A drone's battery, 6 kg, is dropped into its cage from above, often in a hurry. Something on each side wall has to line it up before its electrical contacts meet.

Heights are from the underside of the seated pack.
- The cage's wall is 3 mm sheet, with 4.5 mm holes at 10 and 76 mm on the guide's centre line. Screws come from outside: M4, 8 mm long.
- The pack has an upright groove in each flank, 10.6 mm wide and flared at the foot. It runs up to 146 mm, and its bottom lies 6.3 mm from the wall.
- The contacts start to meet when the pack is 14.5 mm above its seat.

Pads under the pack carry its weight, so the guide only steers. It will be wet with spray and sees many battery changes a day. 1,000 a year.

Only a straight bar is needed, so I saw it from 10 x 6 mm flat bar in 6061-T6. Anodising gives the sliding faces a harder skin and protects them from spray.

In the 10.6 mm groove the bar has 0.3 mm of play on each side, and 0.3 mm at the groove's bottom. That is loose enough to slide when dirty.

It is 142 mm long and starts level with the seated pack's underside. The flared groove finds its top end first. The pack is then guided for about 127 mm before the contacts touch, so it can't arrive crooked.

Two M4 threads go right through the bar at 10 and 76 mm. The screws pass 3 mm of cage wall and end 5 mm deep in the 6 mm bar, so nothing sticks out to scratch the pack.

CAD program (build123d, mm):

```python
"""Battery rail. Stands inside the cage's wall and runs in a groove of the pack, which it guides for about 127 before the contacts meet.
Z is the height above the floor under the drone; the seated pack's underside lies at Z = 246."""

import math
from typing import NamedTuple
from build123d import *

RAIL_W = 10
RAIL_T = 6
RAIL_ZS = (246, 388)
RAIL_SCREW_ZS = (256, 322)
PITCH = {3: 0.5, 4: 0.7, 5: 0.8, 6: 1, 8: 1.25, 10: 1, 12: 1}  # M10 and M12 are fine


class Bore(NamedTuple):
    """A hole of full diameter to depth. A blind one ends in the drill's point, a blind thread three pitches further on."""

    at: tuple
    along: tuple
    d: float
    depth: float
    kind: str = "plain"  # or "tapped", "reamed", "flat"
    blind: bool = False


def tan(angle):
    return math.tan(math.radians(angle))


def outline(corners):
    """A face through corners (u, v) or (u, v, radius)."""
    if sum(a[0] * b[1] - a[1] * b[0] for a, b in zip(corners, [*corners[1:], corners[0]])) < 0:
        corners = corners[::-1]
    points, ends = [Vector(c[:2]) for c in corners], []
    with BuildSketch() as sketch:
        with BuildLine():
            for k, corner in enumerate(corners):
                back, on = ((points[j % len(points)] - points[k]).normalized() for j in (k - 1, k + 1))
                reach = corner[2] / tan(back.get_angle(on) / 2) if len(corner) > 2 else 0
                ends.append((points[k] + back * reach, points[k] + on * reach))
                if reach:
                    TangentArc(*ends[k], tangent=-back)
            for (_, start), (end, _) in zip(ends, ends[1:] + ends[:1]):
                if (end - start).length > 1e-6:
                    Line(start, end)
        make_face()
    return sketch.sketch


def prism(corners, start, end, plane=Plane.XY, taper=0):
    """Corners or a sketch on a plane, extruded between two offsets."""
    with BuildPart() as part:
        with BuildSketch(plane.offset(start)):
            add(corners if isinstance(corners, Sketch) else outline(corners))
        extrude(amount=end - start, taper=taper)
    return part.part


def turned(profile):
    """A profile of (radius, z) corners, revolved about Z."""
    with BuildPart() as part:
        with BuildSketch(Plane.XZ):
            add(outline(profile))
        revolve(axis=Axis.Z)
    return part.part


def block(xs, ys, zs, r=0):
    """A box between pairs of coordinates, with upright edges of radius r."""
    corners = [(xs[0], ys[0]), (xs[1], ys[0]), (xs[1], ys[1]), (xs[0], ys[1])]
    return prism([(*c, r) if r else c for c in corners], *zs)


def holes(bores):
    """What the drills take away."""
    solids = []
    for bore in bores:
        r, depth = bore.d / 2, bore.depth
        profile = [(0, 0), (r, 0), (r, depth)]
        if bore.blind and bore.kind == "tapped":
            r, depth = r - PITCH[bore.d] / 2, depth + 3 * PITCH[bore.d]
            profile += [(r, bore.depth), (r, depth)]
        point = r / tan(59) if bore.blind and bore.kind != "flat" else 0
        solids.append(Plane(bore.at, z_dir=bore.along).location * turned([*profile, (0, depth + point)]))
    return solids


def rail_bores():
    return [Bore((0, RAIL_T / 2, z), (0, -1, 0), 4, RAIL_T, "tapped") for z in RAIL_SCREW_ZS]


with BuildPart() as rail:
    add(block((-RAIL_W / 2, RAIL_W / 2), (-RAIL_T / 2, RAIL_T / 2), RAIL_ZS))
    add(holes(rail_bores()), mode=Mode.SUBTRACT)

result = rail.part
```
